- Covers the electronics of a palm-sized quadcopter and completes its four propeller guards. 200,000 a year.
- Datum: aircraft centre on the floor, nose to -x, z up.
- Guards are centred at (±26.5, ±26.5). Within ±27.7 mm the frame ends at z 26.2; continue the guards' inner faces from radius 21.5 there to 22.4 at z 28.5.
- On each axis the frame offers a lip, inner face 27.7 from centre, underside at z 23.
- Wiring reaches z 33.5, a wire aerial z 44. A 2 mm square switch knob sweeps x 17 to 21, top at z 37.3, worked by fingertip.
- Cemented trim needs openings: 5 x 10 mm, round-ended, facing forward at z 38.2, behind a 7.8 x 14 mm trim; two of 10.4 x 2.2 across the roof at x -7.5 and 7.6; 3.1 x 3.2 at y ±23.3.
- It comes off for repairs and must survive 1.5 m falls. Top below z 55.

The trim is cemented and the cover must snap off, so I choose ABS: it cements well and makes a usable spring. Injection moulding gives the 0.92 mm shell in one shot. Vents, roof openings and knob slot all open vertically; only the forward window needs a slide.

A dome 48.4 mm high clears the wiring and the aerial. Four hollow legs run out along the axes, between the propellers, and a skirt carries on the guards' inner faces.

Each leg ends in a hook about 4.4 mm wide that reaches 0.35 mm under the frame's lip. The arm is 0.9 mm thick and 4.7 mm long, so snapping in strains it by 1.5 x 0.9 x 0.35 / 4.7² = 2 %, acceptable for occasional removal. The catch is raked, which takes up tolerance in height.

The 5.1 x 3.1 mm slot leaves 0.55 mm round the knob at both ends of its travel. The tail is kept down to z 32, so the knob stands 5.3 mm above it for a fingertip. The hood ends in a flat, nearly upright face for the front trim.

The part in build123d (millimetres):

```python
"""Canopy."""

import math
from functools import cache
from build123d import *

DRAFT = 1.0
SLOPE = math.tan(math.radians(DRAFT))
ABOVE = (Align.CENTER, Align.CENTER, Align.MIN)
PITCH = 53
ARM = PITCH / 2
ROTORS = {"front left": ((-ARM, -ARM), -1, 63), "front right": ((-ARM, ARM), 1, 37), "rear right": ((ARM, ARM), -1, 64), "rear left": ((ARM, -ARM), 1, 85)}
RING_FOOT = 23.6
RING_TOP = 28.5
RING_R, LIP_R = 21.3, 22.4
RING_WAIST = (21.55, 26.5)
SEAM = 26.2
BLOCK_IN = 27.7
BLOCK_FOOT = 23
BELLY_FOOT = 12
SWITCH_X = 19
SWITCH_TRAVEL = 2
KNOB = 2
KNOB_PLAY = 0.55
SKIN = 0.92
LEG_END = BLOCK_IN - 0.15
DOME_ROWS = [(27.9, 14.7, 14.5, 14.2, 14.5, 18.8, 11.8), (30, 14.6, 14.2, 14.0, 14.4, 18.6, 8.7), (32.4, 14.5, 13.9, 13.8, 14.3, 18.0, 5.7),
             (35, 14.4, 13.6, 13.4, 14.1, 16.9, 3.2), (38, 14.2, 13.1, 12.8, 13.5, 15.2, 1.2), (41, 13.6, 12.2, 11.6, 12.0, 13.0, 0.3),
             (44, 12.0, 10.3, 9.6, 9.7, 10.1, 0), (46.3, 9.0, 7.7, 7.0, 6.9, 7.0, 0), (47.8, 5.2, 4.6, 4.1, 4.0, 4.0, 0), (48.4, 1.5, 1.4, 1.3, 1.3, 1.3, 0)]
FLARE_W = 5.5
BAND_W, BAND_TOP = 6.4, 41.8
BAND_ARC = [(12.6, 42.4), (15.4, 37.2), (20.3, 32.7)]
BAND_SLOPE = 31
DIMPLE_AT, DIMPLE_TILT, DIMPLE_D, BUTTON_D = (14.6, 38.3), 56, 3.8, 2.2
HOOD_FACE, HOOD_TOP = -16.8, 45.5
HOOD_ROWS = [(HOOD_FACE, 9.4, HOOD_TOP), (-12.8, 13.6, HOOD_TOP), (-11.6, 11, 44.2)]  # x, width, top
HOOD_ROOM = [(HOOD_FACE + SKIN, 8.1, 44.3), (-13, 11.2, 44.3), (-11, 8, 42.6)]
HOOD_SEAM_X, TAIL_BEAD_X, SEAM_W, SEAM_DEPTH = -13.5, 22.6, 0.35, 0.2
NOSE_TOP, TAIL_TOP, NOSE_R, TAIL_R = 31, 32, 1.3, 1.8
DOME_VENTS = [[(-2.2, 6.2), (2.2, 4.9), (1.0, 6.9)], [(-1.6, 7.8), (2.4, 7.6), (0.9, 9.2)]]
DOME_LENS_X, DOME_LENS = (-7.5, 7.6), (10.4, 2.2)
LEG_LENS_Y, LEG_LENS = 23.3, (3.1, 3.2)
HOOK_W, HOOK_BARB, HOOK_RAKE, HOOK_NOSE = 4.4, 0.5, 0.2, 1.45
EYE_Z = 38.2
EYE_WINDOW = (5, 10)


def corners():
    """The four motor axes, each with its X toward the middle of the aircraft."""
    return [Location((x, y, 0), math.degrees(math.atan2(-y, -x))) for (x, y), _, _ in ROTORS.values()]


def tapered(rows):
    """A drafted block through rectangles (z, x0, x1, y0, y1)."""
    with BuildPart() as block:
        for z, x0, x1, y0, y1 in rows:
            with BuildSketch(Plane(((x0 + x1) / 2, (y0 + y1) / 2, z))):
                Rectangle(x1 - x0, y1 - y0)
        loft(ruled=True)
    return block.part


def square(half, z0, z1, lean=0.0):
    """A square block about the middle, its half width growing upward by lean."""
    return tapered([(z, -h, h, -h, h) for z, h in ((z0, half), (z1, half + lean))])


@cache
def airway(wall=0.0, keel=False):
    """The room inside one guard ring, from z 11 up past its top. The canopy uses it plain; wall and keel serve only the frame."""
    knee = (RING_R + 0.35 + wall, BELLY_FOOT + 2.6)
    foot = (RING_R + 2.6 + wall, BELLY_FOOT + wall) if keel else (knee[0] + 0.1, BELLY_FOOT)
    lip = (RING_R + wall - 0.05, RING_TOP + 1) if wall else (LIP_R, RING_TOP)
    with BuildPart() as room:
        with BuildSketch(Plane.XZ):
            with BuildLine():
                if keel:
                    ThreePointArc(foot, (RING_R + 1 + wall, BELLY_FOOT + 0.8 + 0.6 * wall), knee)
                else:
                    Line(foot, knee)
                if wall:
                    Line(knee, lip)
                else:
                    Line(knee, (RING_R, RING_FOOT))
                    ThreePointArc((RING_R, RING_FOOT), RING_WAIST, lip)
                Polyline(lip, (lip[0], RING_TOP + 2), (0, RING_TOP + 2), (0, BELLY_FOOT - 1), (foot[0], BELLY_FOOT - 1), foot)
            make_face()
        revolve(axis=Axis.Z)
    return room.part


def dome_section(z, nose, front, side, rear, tail, flare, flare_w):
    """A level section of the dome: a smooth curve through its five reaches, drawn out toward the side legs."""
    reaches, points = (tail, rear, side, front, nose), []
    weights = (0.5, 1, 1, 1, 0.5)
    waves = [weights[n] / 2 * sum(w * r * math.cos(n * k * math.pi / 4) for k, (w, r) in enumerate(zip(weights, reaches))) for n in range(5)]
    for k in range(48):
        a = k * math.pi / 24
        a += 0.15 * math.sin(2 * a)
        r = sum(wave * math.cos(n * a) for n, wave in enumerate(waves))
        x, y = r * math.cos(a), r * math.sin(a)
        points.append(Vector(x, y + math.copysign(flare, y) * math.exp(-abs(x / flare_w) ** 2.6), z))
    return Wire([Edge.make_spline(points, periodic=True, parameters=list(range(49)))])


@cache
def dome(wall=0.0):
    """The dome as a solid; with wall, the room inside it."""
    rows = [(*row[:6], row[3] + row[6]) for row in DOME_ROWS]
    sections = []
    for k, row in enumerate(rows):
        below, above = rows[max(k - 1, 0)], rows[min(k + 1, len(rows) - 1)]
        leans = [(a - b) / (above[0] - below[0]) for a, b in zip(below[1:], above[1:])]
        drop = wall * leans[2] / math.hypot(1, leans[2]) if k else wall * 2
        inner = [r - wall * math.hypot(1, s) + drop * s for r, s in zip(row[1:], leans)]
        if wall and not k:
            inner[5] = row[6] - wall * 2
        sections.append(dome_section(row[0] - drop, *inner[:5], inner[5] - inner[2], FLARE_W - 0.8 * wall))
    return Solid.make_loft(sections)


def arch(plane, width, top, foot=RING_TOP - 0.4):
    """A round-headed outline whose sides lean in."""
    r, lean = width / 2, math.radians(2)
    shoulder = (r * math.cos(lean), top - r + r * math.sin(lean))
    heel = shoulder[0] + (shoulder[1] - foot) * math.tan(lean)
    with BuildSketch(plane) as outline:
        with BuildLine():
            ThreePointArc(shoulder, (0, top), (-shoulder[0], shoulder[1]))
            Polyline(shoulder, (heel, foot), (-heel, foot), (-shoulder[0], shoulder[1]))
        make_face()
    return outline.sketch


def band_height(y):
    """The top of a side leg, where it runs straight."""
    return BAND_ARC[2][1] - (y - BAND_ARC[2][0]) * math.tan(math.radians(BAND_SLOPE))


@cache
def band(wall=0.0):
    """The raised band of the side leg on +Y; with wall, the room under it."""
    knee, foot = LEG_END - SKIN, RING_TOP - 0.4 - 2 * wall
    drop = wall / math.cos(math.radians(BAND_SLOPE))
    curve = [(y - wall * math.sin(math.radians(a)), z - wall * math.cos(math.radians(a))) for (y, z), a in zip(BAND_ARC, (70, 52, BAND_SLOPE))]
    tip = [(knee, band_height(knee) - drop), (knee, foot)] if wall else [(knee, band_height(knee)), (LEG_END - 0.15, RING_TOP + 0.1), (LEG_END - 0.1, foot)]
    with BuildPart() as leg:
        with BuildSketch(Plane.YZ):
            with BuildLine():
                ThreePointArc(*curve)
                Polyline(curve[2], *tip, (8, foot), (8, curve[0][1]), curve[0])
            make_face()
        extrude(amount=BAND_W, both=True)
        extrude(arch(Plane.XZ, BAND_W - 0.4 - 2 * wall, BAND_TOP - wall, foot - 1), amount=-30, mode=Mode.INTERSECT)
    return leg.part


def hump(rows, radius):
    """A front or rear leg through two trapezoids (z, x at the tip, half width there, x at the dome, half width there), rounded on top and at the tip."""
    with BuildPart() as leg:
        for z, tip, tip_half, root, root_half in rows:
            with BuildSketch(Plane.XY.offset(z)):
                Polygon(*[(tip, -tip_half), (tip, tip_half), (root, root_half), (root, -root_half)][::1 if tip > 0 else -1], align=None)
        loft(ruled=True)
        fillet([e for e in leg.edges() if e.center().Z > rows[0][0] + 0.1 and abs(e.center().X - root) > 0.1], radius)
    return leg.part


def nose(wall=0.0):
    return hump([(RING_TOP - 0.4 - 2 * abs(wall), -26.9 + wall * 0.4, 3.5 - wall * 0.6, -12, 5.9 - wall), (NOSE_TOP - wall, -25.6 + wall * 0.7, 2.7 - wall * 0.8, -12, 5.3 - wall)], NOSE_R - wall)


def tail(wall=0.0):
    return hump([(RING_TOP - 0.4 - 2 * abs(wall), LEG_END - 0.1 - wall, 3.8 - wall, 12, 5.3 - wall), (TAIL_TOP - wall, LEG_END - 0.4 - wall, 3.5 - wall, 12, 5 - wall)], TAIL_R - wall)


@cache
def canopy_body(wall=0.0):
    """Skirt, dome, hood and the four legs as one solid; with wall, the room inside them."""
    foot = RING_TOP - 0.4 - 2 * wall
    with BuildPart() as skirt:
        add(square(LEG_END + wall, SEAM - wall, RING_TOP - wall, -0.05))
        with Locations(*(c * Rot(0, 0, 180) for c in corners())):
            add(skirt_back() if wall else airway(), mode=Mode.SUBTRACT)
    with BuildPart() as hood:
        loft([arch(Plane((x, 0, foot), (0, 1, 0), (1, 0, -SLOPE * (x < -15))), w, top - foot, 0) for x, w, top in (HOOD_ROOM if wall else HOOD_ROWS)], ruled=True)
    with BuildPart() as body:
        add(skirt.part)
        add([nose(wall), tail(wall)])
        add(hood.part)
        add([band(wall), band(wall).mirror(Plane.XZ)])
        add(dome(wall))
    return body.part


@cache
def skirt_back():
    """The back of the canopy's skirt round one ring."""
    with BuildPart() as back:
        with Locations((0, 0, SEAM - 2)):
            Cone(RING_WAIST[0] + SKIN - 0.4, LIP_R + SKIN + 0.1, RING_TOP - SEAM + 2, align=ABOVE)
    return back.part


def dome_lens_bars(play=0.0):
    with BuildPart() as bars:
        with BuildSketch(Plane.XY.offset(41)):
            with Locations(*((x, 0) for x in DOME_LENS_X)):
                SlotOverall(DOME_LENS[0] - 2 * play, DOME_LENS[1] - 2 * play, rotation=90)
        extrude(amount=8)
    return bars.part


def leg_lens_plug(play=0.0):
    with BuildPart() as plug:
        with BuildSketch(Plane((0, LEG_LENS_Y, RING_TOP - 1.3))):
            RectangleRounded(LEG_LENS[0] - 2 * play, LEG_LENS[1] - 2 * play, 0.6)
        extrude(amount=6)
    return plug.part


def eye_window(ahead):
    """The window in the hood's face, drawn on ahead of it."""
    with BuildPart() as window:
        with BuildSketch(Plane.YZ.offset(HOOD_FACE + 1.8)):
            with Locations((0, EYE_Z)):
                SlotOverall(EYE_WINDOW[1], EYE_WINDOW[0], rotation=90)
        extrude(amount=-1.8 - ahead)
    return window.part


@cache
def canopy_openings():
    """Vents, lens windows and the switch's slot, all open along Z."""
    with BuildPart() as vents:
        with BuildSketch(Plane.XY.offset(42)) as marks:
            for points in DOME_VENTS:
                Polygon(*points, align=None)
            fillet(marks.vertices(), 0.25)
            mirror(about=Plane.XZ)
        extrude(amount=7)
        with BuildSketch(Plane((SWITCH_X, 0, TAIL_TOP - 2))):
            RectangleRounded(KNOB + SWITCH_TRAVEL + 2 * KNOB_PLAY, KNOB + 2 * KNOB_PLAY, 0.4)
        extrude(amount=8)
    return [*vents.solids(), *dome_lens_bars().solids(), leg_lens_plug(), leg_lens_plug().mirror(Plane.XZ)]


def hook_width():
    """The drafted slab in which a hook lies; it flares at the hook's root."""
    root = RING_TOP - SKIN
    return tapered([(z, 0, ARM + 5, -HOOK_W / 2 - more, HOOK_W / 2 + more) for z, more in ((BLOCK_FOOT - 2, -0.15), (root - 1, 0), (root - 0.4, 0.12), (root + 0.05, 0.45), (RING_TOP, 0.5))])


def hook():
    """The snap hook at the end of a leg, on +X. Its raked catch takes up the tolerances of both mouldings"""
    back, catch = LEG_END - SKIN, BLOCK_FOOT - 0.05
    with BuildPart() as arm:
        with BuildSketch(Plane.XZ):
            Polygon((back + 0.35, catch - HOOK_NOSE), (LEG_END - 0.1, catch - HOOK_NOSE), (LEG_END + HOOK_BARB, catch - HOOK_RAKE - 0.15), (LEG_END + HOOK_BARB, catch - HOOK_RAKE), (LEG_END + 0.02, catch),
                    (LEG_END - 0.08, RING_TOP - 0.5), (back - 0.06, RING_TOP - 0.5), align=None)
        extrude(amount=HOOK_W, both=True)
        add(hook_width(), mode=Mode.INTERSECT)
    return arm.part


@cache
def canopy_outside():
    """The canopy before it is hollowed, with the seam round the hood, the bead over the tail, and a dimple and button on each side leg."""
    (x0, w0, _), (x1, w1, _) = HOOD_ROWS[:2]
    width, seam_plane = w0 + (w1 - w0) * (HOOD_SEAM_X - x0) / (x1 - x0), Plane.YZ.offset(HOOD_SEAM_X)
    with BuildPart() as seam:
        extrude(arch(seam_plane, width + 1, HOOD_TOP + 0.5, RING_TOP + 0.05), amount=SEAM_W, dir=(1, 0, 0))
        extrude(arch(seam_plane, width - SEAM_DEPTH, HOOD_TOP - SEAM_DEPTH), amount=SEAM_W, dir=(1, 0, 0), mode=Mode.SUBTRACT)
    with BuildPart() as bead:
        add(tail(-SEAM_DEPTH * 0.6))
        add(tapered([(z, TAIL_BEAD_X - w / 2, TAIL_BEAD_X + w / 2, -ARM, ARM) for z, w in ((RING_TOP - 0.2, SEAM_W + 0.15), (TAIL_TOP + 1, SEAM_W))]), mode=Mode.INTERSECT)
    with BuildPart() as solid:
        add([canopy_body(), bead.part])
        add(seam.part, mode=Mode.SUBTRACT)
        for way in (1, -1):
            with Locations(Location((0, way * DIMPLE_AT[0], DIMPLE_AT[1]), (-way * DIMPLE_TILT, 0, 0))):
                with Locations((0, 0, -0.4)):
                    Cone(BUTTON_D / 2 + 0.15, DIMPLE_D / 2 + 1.1, 1.1, align=ABOVE, mode=Mode.SUBTRACT)
                with Locations((0, 0, -0.5)):
                    Cone(BUTTON_D / 2 + 0.05, BUTTON_D / 2 - 0.6, 0.45, align=ABOVE)
    return solid.part


@cache
def make_canopy():
    with BuildPart() as canopy:
        add(canopy_outside())
        add(canopy_body(SKIN), mode=Mode.SUBTRACT)
        add(canopy_openings(), mode=Mode.SUBTRACT)
        add(eye_window(1), mode=Mode.SUBTRACT)
        with PolarLocations(0, 4):
            add(hook())
    return canopy.part


result = make_canopy()
```
